This plate moves up and down with the pen of a plotter, 11 mm in all. A spring bears part of its weight and the rest lies on the pen's tip, where soft pens want only 0.25 N, so every gram counts.

Datum: the lift motor's axis with the pen down; x right, y up.

- The plate's back lies on a guide block, with four M3 screws on 15 x 10 mm centred at (0, -47). The same screws come through from the pen holder in front.
- A steel pin, 4 mm, stands out 5 mm at the back at (0, 8). A cam lifts it, touching it about 3 mm behind the plate.
- The motor's 5 mm shaft passes through the plate. At full lift the plate must stop against it, as the motor's zero.
- The spring hooks on an M3 post at (15.5, -60) and pulls up.
- Nothing may reach lower than y -66, where a paper clip passes beneath.

A hand may press down with 20 N. 2,000 a year.

Weight picks the material. In 3 mm 5052-H32 this plate comes to about 15 g; in steel it would be 43 g, and the extra 28 g alone would put 0.27 N more on the tip with the same spring. It is laser-cut, reamed, tapped, tumbled and anodised.

The body is a strip 24 mm wide from y 14 to -64.5, with one small ear at the foot for the spring post.

A 6 mm slot lets the shaft through. With the pen down there is 0.5 mm between the shaft and the slot's upper end, so the shaft never carries the slide there. After 11 mm of lift the lower end lands on the shaft, and that is the stop.

The pin is pressed into a 3.97 mm hole, with 3 mm of metal left to the slot. A hand's 20 N acts 4.5 mm from the middle of the plate's thickness. That is 90 N mm, or about 15 MPa at the hole's edges, which the alloy bears easily.

The part in CadQuery (millimetres):

```python
"""Pen slide. About the motor's axis, with the pen down. The slot's lower end meets the shaft at full lift: the motor finds its zero there."""

import cadquery as cq

CLEAR = {3: 3.4, 4: 4.5, 5: 5.5}  # clearance holes
PLATE = 3  # all cut plates
SHAFT_D = 5
BLOCK_AT, BLOCK_HOLES = -47, (15, 10)
STROKE = 11
CAM_D = 24
CAM_OFF = 6
PIN_D = 4
PIN_AT = (CAM_D + PIN_D) / 2 - CAM_OFF
SLIDE_W, SLIDE_TOP, SLIDE_LOW = 24, 14, -64.5
SPRING_X = 15.5
SPRING_LOW = -60


def rounded(*corners):
    """A plate from its corners (x, y, radius)."""
    plate = cq.Workplane("XY").polyline([c[:2] for c in corners]).close().extrude(PLATE)
    for x, y, radius in corners:
        plate = plate.edges(cq.selectors.NearestToPointSelector((x, y, PLATE / 2))).fillet(radius)
    return plate


BLOCK_SCREWS = [(i * BLOCK_HOLES[0] / 2, j * BLOCK_HOLES[1] / 2) for j in (-1, 1) for i in (-1, 1)]
SLIDE_TAPPED = [(SPRING_X, SPRING_LOW, 3)]
PIN_HOLE = PIN_D - 0.03  # press fit

side, ear, play = SLIDE_W / 2, SPRING_X + 4.5, 0.5
slide = (
    rounded((-side, SLIDE_LOW, 2), (ear, SLIDE_LOW, 3), (ear, SPRING_LOW + 4.5, 3), (side, SPRING_LOW + 4.5, 1.5), (side, SLIDE_TOP, 1), (-side, SLIDE_TOP, 1))
    .faces(">Z")
    .workplane(origin=(0, 0, PLATE))
    .pushPoints([(0, (play - STROKE) / 2)])
    .slot2D(STROKE - play + SHAFT_D + 2 * play, SHAFT_D + 2 * play, 90)
    .cutThruAll()
)
for x, y, d in [(x, BLOCK_AT + y, CLEAR[3]) for x, y in BLOCK_SCREWS] + [(0, PIN_AT, PIN_HOLE)] + SLIDE_TAPPED:
    slide = slide.pushPoints([(x, y)]).hole(d)

result = slide
```
